Please design the joint between a landing leg and its skid, 120 a year. Datum: where the leg's axis meets the skid's axis; x points inward, y aft, z up.

The skid is a 28.575 mm tube along y, with a 5.5 mm hole through it along x at the datum. Both its ends are already bent up 18° at a 130 mm radius when this part goes on over one of them. The leg is a box tube, 34.9 mm wide by 25.4 mm deep, wall 1.6 mm. It rises along (0.225, 0.301, 0.927) and ends square, 27.5 mm from the datum. A 5.5 mm hole crosses its depth 13 mm above that end.

Keep the skid at least 5 mm off the ground; the aircraft may stand on your part. Worst case: the whole loaded weight, 1.4 kN, lands on one leg. Expect wet, grit and foam.

The leg leans two ways at once, so a milled foot would need awkward set-ups. Sintered PA12 takes the compound angle for nothing and needs no mould for 120 a year.

A ring 32 mm long goes round the skid. It has to pass the bend, whose inner side has a radius of 115.7 mm and bows by 1.1 mm over the ring's length. Both mouths are chamfered 1.5 mm, except at the top of the aft one, where the neck stands 0.9 mm out past the ring. Held upright, the ring therefore needs 29.65 mm. A bore of 29.6 mm, only 1 mm over the tube, would jam by about 0.05 mm, and sintering can take another 0.3 mm off. So the bore is 30 mm: it passes even when 0.3 mm undersize. The ring's radius of 21 mm keeps the skid 6.7 mm off the ground. Flat seats for an M5 bolt are sunk into its sides.

A plug, 0.2 mm clear all round, reaches 28 mm up into the leg and is cross-drilled for the second bolt. The leg's end stands on the shoulder round the plug, about 120 mm², so 1.4 kN makes some 12 MPa, which nylon bears easily. A tapered neck leads from the shoulder into the ring.

The model, in OpenSCAD:

```openscad
// Foot left.

$fn = 96;
eps = 0.01;

ARM_Z = 770;                        // arm axis above the floor
THIN = 1.52;
CLEAR_5 = 5.5;
BAY_H = 76.2;                       // between the plates
BAY_Z = ARM_Z - BAY_H / 2;
FLOOR_Z = BAY_Z - THIN;
LEG_TOP = [279, 285];
LEG_RAKE = 18;
LEG_SPLAY = 13;
LEG_W = 34.925;
LEG_D = 25.4;
LEG_WALL = 1.6;
LEG_L = 738;
LEG_FOOT_BOLT = 725;
SKID_Z = 21;
FOOT_L = 32;
FOOT_PLUG = 42;
FOOT_BORE = 30;                     // the bore passes the skid's bend, even when sintered 0.3 undersize
FOOT_MOUTH = 1.5;
LEG_DROP = (FLOOR_Z - SKID_Z) / cos(LEG_RAKE);
SKID_X = LEG_TOP[0] + LEG_DROP * tan(LEG_SPLAY);
SKID_Y = LEG_TOP[1] + LEG_DROP * sin(LEG_RAKE);

CORNER = 2;                         // corner radius of the plug and the shoulder
PLUG_H = FOOT_PLUG - 14;
PLUG_CHAMFER = 1;
SHOULDER_H = 22;
SHOULDER_TAPER = 5;

hand = -1;


// The front leg on the right (1) or left (-1); the rear legs are these, turned half round.
module leg_place(hand) {
    translate([0, -LEG_TOP[1], FLOOR_Z])
        rotate([-LEG_RAKE, 0, 0])
            translate([hand * LEG_TOP[0], 0, 0])
                rotate([0, -hand * LEG_SPLAY, 0])
                    children();
}

module leg() {
    translate([-hand * SKID_X, SKID_Y, -SKID_Z])
        leg_place(hand)
            children();
}

// A w x d block with rounded corners; its sides slope as the corner radius goes from r1 to r2.
module rounded_block(w, d, h, r1 = CORNER, r2 = CORNER) {
    hull()
        for (x = [-1, 1], y = [-1, 1])
            translate([x * (w / 2 - CORNER), y * (d / 2 - CORNER), 0])
                cylinder(h = h, r1 = r1, r2 = r2);
}

// Fits inside the leg's tube.
module plug() {
    w = LEG_W - 2 * LEG_WALL - 0.4;
    d = LEG_D - 2 * LEG_WALL - 0.4;
    hull() {
        translate([0, 0, -1])
            rounded_block(w, d, PLUG_H - PLUG_CHAMFER + 1);
        translate([0, 0, PLUG_H - PLUG_CHAMFER])
            rounded_block(w, d, PLUG_CHAMFER, r2 = CORNER - PLUG_CHAMFER);
    }
}

// Carries the end of the leg, and narrows down into the skid's sleeve.
module shoulder() {
    translate([0, 0, -SHOULDER_H])
        rounded_block(LEG_W - 1, LEG_D - 1, SHOULDER_H,
                      r1 = CORNER - SHOULDER_H * tan(SHOULDER_TAPER));
}

module sleeve() {
    rotate([90, 0, 0])
        difference() {
            cylinder(h = FOOT_L, r = SKID_Z, center = true);
            for (s = [0, 1])
                mirror([0, 0, s])
                    translate([0, 0, FOOT_L / 2 - FOOT_MOUTH - eps])
                        cylinder(h = FOOT_MOUTH + 2 * eps,
                                 r1 = FOOT_BORE / 2 - eps,
                                 r2 = FOOT_BORE / 2 + FOOT_MOUTH + eps);
        }
}

difference() {
    union() {
        leg()
            translate([0, 0, -LEG_L]) {
                plug();
                shoulder();
            }
        sleeve();
    }

    // skid bore
    rotate([90, 0, 0])
        cylinder(h = 3 * FOOT_L, d = FOOT_BORE, center = true);

    // seats and hole of the skid's bolt
    for (s = [-1, 1])
        rotate([0, s * 90, 0])
            translate([0, 0, SKID_Z - 1.5])
                cylinder(h = 3, r = 7);
    rotate([0, 90, 0])
        cylinder(h = 3 * SKID_Z, d = CLEAR_5, center = true);

    // leg bolt
    leg()
        translate([0, 0, -LEG_FOOT_BOLT])
            rotate([90, 0, 0])
                cylinder(h = LEG_D, d = CLEAR_5, center = true);
}
```
